Air is drawn lengthwise through a heat sink's fins, which hang downward. A fan behind the fins sucks it out, so without a floor under them much of it would enter the channels late, from below, and bypass their front part.
- Fins: 106 mm long, at 5 mm pitch, the middle one missing. Their tips are 1.4 mm wide; the outermost tips end 40.7 mm from the centre line.
- Side cheeks begin 45 mm from the centre line.
- A steel balance disc spins 2 mm below the tips. At least 1 mm of air must remain.
- The sink reaches 80 °C and orbits with up to 148 m/s² (1.5 mm throw at 3,000 rpm).
- Keep it as light and cheap as possible; 2,000 a year.

With 2 mm to the spinning disc, a moulded or folded floor has no room for walls or screws. A film does: 0.5 mm of polycarbonate leaves 1.5 mm of air. It stands 80 °C and is stiff enough to bridge the open gaps, which are 3.6 mm wide between fins and 8.6 mm in the middle.

It is adhesive on one side and sticks to the tips of all sixteen fins, 16 × 1.4 × 106 = 2,400 mm² in all. The film weighs about 5 g, so shaking pulls on the bond with less than 1 N.

The outline is 82 × 106 mm. It covers the outermost tips, runs the whole length of the channels and stays 4 mm clear of the cheeks. Corners of 2 mm radius are less likely to peel. A steel-rule die cuts it.

CAD program (CadQuery, mm):

```python
"""Fin cover."""

import cadquery as cq

SINK_L = 106
FIN_COVER = (82, SINK_L, 2)
FIN_COVER_T = 0.5

w, l, r = FIN_COVER
result = (
    cq.Workplane("XY")
    .box(w, l, FIN_COVER_T, centered=(True, True, False))
    .edges("|Z")
    .fillet(r)
)
```
